Roll cages are washed on a turning deck. A loose stop, set by hand against each castor, must keep the cage in place.

- Castor: 150 mm in diameter, 34 mm wide, free to swivel. It must neither roll toward the stop nor swivel.
- Deck: 2 mm sheet. A pair of slots lies 160 mm from the point where the wheel stands, 100 mm to each side of the wheel's line, clear of its path. One slot takes a 12 mm pin, the other an 8 mm pin, so that the stop fits one way only. The pins are separate parts, fixed to the stop.
- Load: 200 N level push from the wheel.
- Used wet, and dropped now and then.
- Four per table, 80 a year.

One piece of 3 mm stainless sheet does it, with a single fold. A foot lies on the deck, and a wall rises from it toward the wheel at 40°, within 20° of the line from its sill to the axle. The wheel therefore pushes mostly along the wall.

The wall's sill stands about 3 mm off the tyre, 47 mm above the deck. If all 200 N acted level there, the fold would see 200 × sin 40° × 69 = 8.9 N m. With 104 mm of width that is 57 MPa.

Two ears run on 50 mm past the sill, one on each side of the wheel. The gap between them is 44 mm, so a 34 mm castor has 5 mm each side and cannot swivel out. It flares to 60 mm at the tips, to find the wheel easily.

The pins stand on two arms, 32 mm wide, in holes of 12.2 and 8.2 mm. The foot runs 60 mm beyond them, which resists tipping.

The model, in FreeCAD:

```python
"""Chock. Its wall props the wheel within 20 degrees of a radius, and its ears reach on toward the axle, so that the castor cannot swivel out."""

import FreeCAD as App
import Part
from FreeCAD import Vector
from math import cos, radians, sin

CHOCK_T, CHOCK_R, CHOCK_W, CHOCK_L, CHOCK_FOLD, CHOCK_SLOPE = 3, 4, 104, 90, 130, 40
CHOCK_SILL, CHOCK_EAR_L, CHOCK_EAR_W, CHOCK_NOTCH = 69, 50, 76, (44, 60)  # along its wall; the notch keeps its width for half the ears' length, then flares to their tips
CHOCK_ARM, CHOCK_ARM_W = 100, 32  # the pins stand on two arms, so that their slots lie clear of the wheel's path
CHOCK_PINS, CHOCK_PIN_X = {12: CHOCK_ARM, 8: -CHOCK_ARM}, 160  # diameter: place across; unequal, so that the chock fits one way only


def fold(a, b, t, r, outline, angle=90):
    """Folds a wall up from the edge a-b of a sheet that lies on the XY plane, to the left of that edge.
    The outline is the wall's further corners (along the edge, up the wall), from b round to a."""
    length, along, up = (b - a).Length, (b - a).normalize(), Vector(0, 0, 1)
    out = along.cross(up)
    edge = Part.Face(Part.makePolygon([a, b, b + up * t, a + up * t, a]))
    bend = edge.revolve(a + up * (r + t), along * -1, angle)
    normal = out * sin(radians(angle)) - up * cos(radians(angle))
    start, rise = a + up * (r + t) + normal * r, normal.cross(along)
    corners = [start + along * u + rise * v for u, v in [(0, 0), (length, 0)] + outline]
    wall = Part.Face(Part.makePolygon(corners + corners[:1])).extrude(normal * t)
    return [bend, wall]


tip, middle, (narrow, wide) = CHOCK_SILL + CHOCK_EAR_L, CHOCK_W / 2, CHOCK_NOTCH
side = [(CHOCK_EAR_W / 2, CHOCK_SILL), (CHOCK_EAR_W / 2, tip), (wide / 2, tip), (narrow / 2, tip - CHOCK_EAR_L / 2), (narrow / 2, CHOCK_SILL)]

foot = Part.makeBox(CHOCK_L, CHOCK_W, CHOCK_T, Vector(CHOCK_FOLD, -middle, 0))
foot = foot.makeFillet(8, [e for e in foot.Edges if e.CenterOfMass.x > CHOCK_FOLD + CHOCK_L - 0.01 and abs(e.Length - CHOCK_T) < 0.01])

left, right, end = CHOCK_PIN_X - CHOCK_ARM_W / 2, CHOCK_PIN_X + CHOCK_ARM_W / 2, CHOCK_ARM + CHOCK_ARM_W / 2
arms = Part.Wire([
    Part.LineSegment(Vector(right, -CHOCK_ARM, 0), Vector(right, CHOCK_ARM, 0)).toShape(),
    Part.Arc(Vector(right, CHOCK_ARM, 0), Vector(CHOCK_PIN_X, end, 0), Vector(left, CHOCK_ARM, 0)).toShape(),
    Part.LineSegment(Vector(left, CHOCK_ARM, 0), Vector(left, -CHOCK_ARM, 0)).toShape(),
    Part.Arc(Vector(left, -CHOCK_ARM, 0), Vector(CHOCK_PIN_X, -end, 0), Vector(right, -CHOCK_ARM, 0)).toShape(),
])
foot = foot.fuse(Part.Face(arms).extrude(Vector(0, 0, CHOCK_T)))
for d, across in CHOCK_PINS.items():
    foot = foot.cut(Part.makeCylinder(d / 2 + 0.1, CHOCK_T + 2, Vector(CHOCK_PIN_X, across, -1)))

outline = [(middle + u, v) for u, v in side] + [(middle - u, v) for u, v in side[::-1]]
wall = fold(Vector(CHOCK_FOLD, middle, 0), Vector(CHOCK_FOLD, -middle, 0), CHOCK_T, CHOCK_R, outline, CHOCK_SLOPE)

result = foot.multiFuse(wall).removeSplitter()
Part.show(result)
```
